- Front towel rail of a washbasin; also sets the distance between its two legs.
- Datum: the floor of the left-hand socket. The right-hand floor is at 686 mm. Both sockets have a 30.4 mm bore and are 26 mm deep.
- A thick-walled plug is soldered in each end, turned to suit the bore. Its 1.5 mm rim lies between the tube's end and the socket's floor.
- An M5 screw enters from below at 13 mm and at 673 mm, and threads into the plug.
- People steady themselves on it: 700 N sideways or 300 N down, anywhere.
- Wet towels and splashes. It must look like polished brass.
- 2,000 a year, at low cost.

Bending at mid-span governs. Between the screws, 660 mm apart, 700 N gives 700 × 660/4 = 115.5 N·m. Stock tube of 30 × 1.5 mm has a section modulus of 912 mm³, so the stress is 127 MPa. In 304 stainless, which yields at about 205 MPa, that leaves a factor of 1.6. Brass tube would need no plating for colour, but it costs more and bends about twice as far.

The length is 686 mm less two rims, 683 mm, sawn square. The 30 mm outside leaves 0.4 mm of play in the sockets.

Two 5.5 mm holes go through the lower wall only, 11.5 mm from each end, to clear the M5 screws. They lie inside the sockets, where the bending is small and a plug backs the wall. The upper side stays unbroken.

The model, in CadQuery:

```python
"""Crossbar, along Z. z = 0 is the tube's left-hand end, 1.5 mm from that socket's floor; -Y is down."""

import cadquery as cq

LEG_X = 368
RAIL_D = 30
TUBE_WALL = 1.5
SOCKET_FLOOR = 25
TEE_SCREW = 5
TEE_SCREW_AT = 38
PLUG_RIM = 1.5
CROSSBAR_L = 2 * (LEG_X - SOCKET_FLOOR - PLUG_RIM)
RAIL_THREAD = TEE_SCREW_AT - SOCKET_FLOOR
RAIL_HOLE, TEE_SCREW_HOLE = RAIL_THREAD - PLUG_RIM, TEE_SCREW + 0.5
CROSSBAR_HOLES = [RAIL_HOLE, CROSSBAR_L - RAIL_HOLE]


def make_tube(diameter, length):
    return (
        cq.Workplane("XY")
        .circle(diameter / 2)
        .circle(diameter / 2 - TUBE_WALL)
        .extrude(length)
    )


length = CROSSBAR_L
holes = CROSSBAR_HOLES

rail = (
    make_tube(RAIL_D, length)
    .copyWorkplane(cq.Workplane("XZ", origin=(0, -RAIL_D / 2, 0)))
    .pushPoints([(0, z) for z in holes])
    .hole(TEE_SCREW_HOLE, 2 * TUBE_WALL)
)

result = rail
```
